Behind the black door skin of a household appliance, this part carries light from LEDs to the symbols in the face and must look dark until lit; it also backs seven touch keys. The skin is moulded over it, and a black mask with a cell for each stroke and dot is glued to its back. The skin is 3 mm thick with an outer radius of 2600 mm, its crown 92 mm below the display's centre and 12.4 mm in front of the circuit board; the symbols end flush in it. From the display's centre these are an 11 mm power key 39 mm up, six 9 mm keys at 25.5 mm pitch 17 mm up with 18 × 2.6 mm captions 10 mm below them, three seven-segment digits of 16 × 30 mm between stroke centres, centred 28 mm down, two rules and a few dots, while conductive foam rings of 15 mm at the keys need flat faces 3.7 mm in front of the board; 20,000 a year.

One piece carries all the symbols, so none can be lost or sit crooked. It is moulded in smoked, diffusing PC: the smoke hides the windows when dark, and the diffuser spreads each LED over its stroke.

A plate of 151 × 97 mm, 1.8 mm thick, follows the inside of the skin. From it a stud rises 3 mm into each window and ends on the R2600 face.

The foam rings would press unevenly on the curved back, so each key has a flat pad of 15.3 mm at the ring's height. Pad, plate and stud together would be 5.4 to 6.4 mm thick and would sink in the visible face. A 6.5 mm hollow from behind therefore leaves 1.8 mm at each key's front, and the ring bears on the wall round it.

Without draft the 40 studs would stick in the mould. They have 1°, which makes them 0.1 mm wider at the root; the skin is moulded round them and takes the same taper. The draft starts at the level of the skin's crown, so the symbols are up to 0.1 mm over size at the face. The 6 mm status dot, 4.8 mm thick with the plate, would sink as the keys would: a 3.5 mm hollow from behind leaves 1.8 mm at its front too.

The mask parts the light behind the plate, but not within it. The digits' segments lie as little as 1.3 mm apart at their roots, so a lit one also sends some light into the next. A sample must show whether the smoke hides this; if not, the plate needs grooves 1 mm deep between the segments, with ribs of the mask in them.

CAD program (build123d, mm):

```python
"""Light guide."""

from functools import cache
from build123d import *

DRAFT = 1.0
CROWN_R = 2600
CROWN = 26
PANE = 3.0
POWER_KEY_Z, KEY_Z, KEY_PITCH, CAPTION_Z, RULE_ZS = 131, 109, 25.5, 99, (90, 120)
DIGIT_XS, DIGIT_Z, DIGIT_W, DIGIT_H, STROKE = (-24, 5, 26), 64, 16, 30, 2.6
COLON, STATUS = [(-9.5, 50), (-9.5, 62)], (-43, 79)
DISPLAY_Z = 92
DISPLAY_SEAT = -12
TOUCH_D = 15
TOUCH_FITTED = 3.7
BOARD_T = 1.6
PLANES = {"Z": Plane.XY, "Y": Plane.XZ, "X": Plane.YZ}


def rect(w, h, r=0, *at):
    with BuildSketch() as sketch:
        with Locations(*(at or [(0, 0)])):
            RectangleRounded(w, h, r) if r else Rectangle(w, h)
    return sketch.sketch


def discs(d, *at):
    with BuildSketch() as sketch:
        with Locations(*(at or [(0, 0)])):
            Circle(d / 2)
    return sketch.sketch


def slots(length, width, *at, turn=0):
    with BuildSketch() as sketch:
        with Locations(*(at or [(0, 0)])):
            SlotOverall(length, width, rotation=turn)
    return sketch.sketch


def pad(sketch, start, end, draft=DRAFT, along="Z", mode=Mode.ADD):
    """Extrudes a sketch from start to end along an axis; the draft narrows it on the way."""
    axis = Vector(*(float(along == k) for k in "XYZ"))
    faces = [Pos(axis * start) * (PLANES[along] * face) for face in sketch.faces()]
    faces = [face if face.normal_at().dot(axis) * (end - start) > 0 else -face for face in faces]
    extrude(faces, amount=abs(end - start), taper=draft, mode=mode)


def crown(inset=0.0):
    """The ball of which the door's face is a cap."""
    return Pos(0, CROWN_R - CROWN, 0) * Solid.make_sphere(CROWN_R - inset)


KEYS = [((k - 2.5) * KEY_PITCH, KEY_Z) for k in range(6)]
TOUCH_KEYS = KEYS + [(0, POWER_KEY_Z)]
SEGMENTS_ACROSS = [(x, DIGIT_Z + k * DIGIT_H / 2) for x in DIGIT_XS for k in (-1, 0, 1)]
SEGMENTS_UPRIGHT = [(x + i * DIGIT_W / 2, DIGIT_Z + k * DIGIT_H / 4) for x in DIGIT_XS for i in (-1, 1) for k in (-1, 1)]


def lamp_windows(grow=0.0):
    """The mode keys' captions, two rules, status lamp and colon."""
    stroke = STROKE + grow
    with BuildSketch() as sketch:
        add(slots(18 + grow, stroke, *[(x, CAPTION_Z) for x, _ in KEYS]))
        add(slots(50 + grow, stroke, *[(0, z) for z in RULE_ZS]))
        add(discs(6 + grow, STATUS))
        add(slots(8 + grow, stroke, (STATUS[0], STATUS[1] - 8)))
        add(discs(3.4 + grow, *COLON))
    return sketch.sketch


def digit_windows():
    return slots(DIGIT_W - 4, STROKE, *SEGMENTS_ACROSS) + slots(DIGIT_H / 2 - 2, STROKE, *SEGMENTS_UPRIGHT, turn=90)


def display_windows():
    """Where the display shines through."""
    return discs(11, TOUCH_KEYS[-1]) + discs(9, *KEYS) + lamp_windows() + digit_windows()


BOARD_FACE = DISPLAY_SEAT - BOARD_T
GUIDE_W = 151
GUIDE_H = 97
GUIDE_T = 1.8


@cache
def make_light_guide():
    """A plate of smoked, diffusing PC, over which the skin is moulded: its studs lie flush and tight in the windows, and are dark until lit.
    The face looks toward -y, and z is up. The skin's crown lies at (0, -26, 0), the display's centre at x = 0, z = 92, and the board's front at y = -13.6."""
    with BuildPart() as studs:
        pad(display_windows(), -CROWN, BOARD_FACE, -DRAFT, "Y")  # they widen from the face to the plate, and so leave the mould
        add(crown(), mode=Mode.INTERSECT)
        add(crown(PANE + 1), mode=Mode.SUBTRACT)
    with BuildPart() as hollows:  # the keys and the status dot are cored from behind
        pad(discs(6.5, *TOUCH_KEYS), BOARD_FACE, -CROWN, DRAFT, "Y")
        pad(discs(3.5, STATUS), BOARD_FACE - TOUCH_FITTED, -CROWN, DRAFT, "Y")
        add(crown(GUIDE_T), mode=Mode.INTERSECT)
    with BuildPart() as guide:
        pad(rect(GUIDE_W, GUIDE_H, 4, (0, DISPLAY_Z)), BOARD_FACE, -CROWN, 0, "Y")
        add(crown(PANE + GUIDE_T), mode=Mode.SUBTRACT)
        pad(discs(TOUCH_D + 0.6, *TOUCH_KEYS), -CROWN, BOARD_FACE - TOUCH_FITTED, DRAFT, "Y")  # flat seats for the touch rings
        add(crown(PANE), mode=Mode.INTERSECT)
        add(studs.part)
        add(hollows.part, mode=Mode.SUBTRACT)
    return guide.part


result = make_light_guide()
```
